All switchgear of a press is assembled on one plate at the bench, then carried through a doorway 520 × 422 mm and fixed to two upright bars at the cabinet's rear. The bars are 30 mm wide, with M6 threads at x ±236, y ±180 from the plate's centre.

The gear is held by M4 screws, driven from the front:

- rails: x −182 and 78, at y 120 and −55
- cable ducts: x −178 and 74, at y 50 and −170
- upright duct: x 122, y ±160
- servo drive: x 157 and 215, at y 2 and 158
- mains filter: x 186, y −62 and −170

It weighs about 5 kg and stands up to 240 mm deep. The plate must conduct, because the rail's earth terminals bond it. Dry indoor air; 50 a year.

Bare galvanised sheet suits a plate that must conduct: it resists rust without paint, so the gear sits on metal. It is 2 mm thick, laser cut and left flat.

The size is 496 × 400 mm. That passes the doorway with 12 mm to spare at each side and 11 mm above and below, and still laps both bars by 27 mm. The corners are rounded 5 mm for the hands that carry it in. Left square, as the laser cuts them, the edges could still cut those hands. They are therefore broken by 0.3 mm all round, front and back, before the nuts go in.

Four 6.6 mm holes take the M6 screws into the bars.

Two millimetres of sheet would hold fewer than three turns of an M4 thread. The sixteen gear holes are therefore 5.4 mm, for self-clinching nuts pressed in from behind. Any device can then be changed from the front with the plate in place.

The nuts stand out at the back, so they must miss the bars. The closest, under the drive at x 215, reach to x 219, and the bar begins at 221.

CAD program (build123d, mm):

```python
"""Mounting plate."""

from build123d import *

UP = (0, 0, 1)
RIGHT = (1, 0, 0)
SIDES = (1, -1)  # right, then left
CLEAR = {3: 3.4, 4: 4.5, 5: 5.5, 6: 6.6, 8: 9, 10: 11, 12: 13.5}
CLINCH = {3: (4.2, 6.3, 1.5), 4: (5.4, 7.9, 2), 6: (8.7, 11, 4)}  # self-clinching nuts: hole, across, high
CLINCH_HOLE = {m: sizes[0] for m, sizes in CLINCH.items()}
PLATE_W = 496
PLATE_H = 400
PLATE_T = 2
PLATE_R = 5
BRUSHED = 0.3  # laser-cut edges that a hand meets are broken by this much
CARRIER_X = 236
PLATE_HOLES_H = 360
RAIL_T = 1
RAIL_L, RAIL_U, RAIL_V, RAIL_HOLE_IN = 300, -52, (120, -55), 20  # terminals, then devices
DUCT_WALL = 1.5
DUCT_HOLE_IN = 30
DUCT_L = 312
DUCT_V = (50, -170)
RISER_DUCT_L, RISER_DUCT_U = 380, 122
DRIVE_W = 70
DRIVE_H = 168
DRIVE_AT = (186, 80)
DRIVE_EAR = 12
DRIVE_EAR_T = 4
EAR_T = 2
EAR_HOLE_IN = 6
FILTER_L = 120
FILTER_AT = (DRIVE_AT[0], -116)


def corners(w, d, z=0, x=0, y=0):
    return [(x + a * w / 2, y + b * d / 2, z) for a, b in ((1, 1), (-1, 1), (-1, -1), (1, -1))]


def shifted(points, way, by):
    return [tuple(Vector(p) + Vector(way) * by) for p in points]


PLATE_HOLES = corners(2 * CARRIER_X, PLATE_HOLES_H)
RAIL_HOLES = [(s * (RAIL_L / 2 - RAIL_HOLE_IN), 0, 0) for s in SIDES]
DRIVE_HOLES = corners(DRIVE_W - DRIVE_EAR, DRIVE_H - DRIVE_EAR)
FILTER_HOLES = [(0, s * (FILTER_L / 2 - EAR_HOLE_IN), 0) for s in SIDES]


def duct_holes(length):
    return [(s * (length / 2 - DUCT_HOLE_IN), 0, 0) for s in SIDES]


def seat(point, normal):
    """A place on a face: z along the normal, and y upward if the face is upright."""
    across = Vector(UP).cross(Vector(normal)) if abs(normal[2]) < 1 else Vector(RIGHT)
    return Plane(origin=point, x_dir=across, z_dir=normal).location


def seats(points, normal=UP, on=(Location(),)):
    return [base * seat(p, normal) for base in on for p in points]


def drill(points, normal, d, depth):
    """Holes into the face that has this normal."""
    with Locations(*seats(points, normal)):
        Cylinder(d / 2, depth, align=(Align.CENTER, Align.CENTER, Align.MAX), mode=Mode.SUBTRACT)


def outline(points):
    """A polygon; a third number rounds that corner."""
    with BuildSketch() as sketch:
        area = sum(a[0] * b[1] - b[0] * a[1] for a, b in zip(points, [*points[1:], points[0]]))
        Polygon(*[p[:2] for p in (points if area > 0 else points[::-1])], align=None)
        for p in points:
            if len(p) > 2:
                fillet(sketch.vertices().sort_by_distance((p[0], p[1], 0))[0], p[2])
    return sketch.sketch


def rounded(w, h, r, u=0, v=0):
    return outline([(a, b, r) for a, b, _ in corners(w, h, x=u, y=v)])


def along_z(section, span, mode=Mode.ADD):
    extrude(Plane.XY.offset(span[0]) * section, span[1] - span[0], dir=UP, mode=mode)


RAILS = [(RAIL_U, v, 0) for v in RAIL_V]
DUCTS = [(RAIL_U, v, 0) for v in DUCT_V]
RISER_DUCT = Location((RISER_DUCT_U, 0, 0), (0, 0, 90))
GEAR_SCREWS = [  # every M4 screw on the mounting plate, at the face that it bears on
    *seats(shifted(RAIL_HOLES, UP, RAIL_T), on=seats(RAILS)),
    *seats(shifted(duct_holes(DUCT_L), UP, DUCT_WALL), on=seats(DUCTS)),
    *seats(shifted(duct_holes(RISER_DUCT_L), UP, DUCT_WALL), on=[RISER_DUCT]),
    *seats(shifted(DRIVE_HOLES, UP, DRIVE_EAR_T), on=[Pos(*DRIVE_AT)]),
    *seats(shifted(FILTER_HOLES, UP, EAR_T), on=[Pos(*FILTER_AT)]),
]
GEAR_NUTS = [(place.position.X, place.position.Y, 0) for place in GEAR_SCREWS]

with BuildPart() as part:
    along_z(rounded(PLATE_W, PLATE_H, PLATE_R), (-PLATE_T, 0))
    for face in (0, -1):  # back, then front; the holes come later and stay sharp for the nuts
        chamfer(part.edges().group_by(Axis.Z)[face], BRUSHED)
    drill(PLATE_HOLES, UP, CLEAR[6], PLATE_T)
    drill(GEAR_NUTS, UP, CLINCH_HOLE[4], PLATE_T)

result = part.part
```
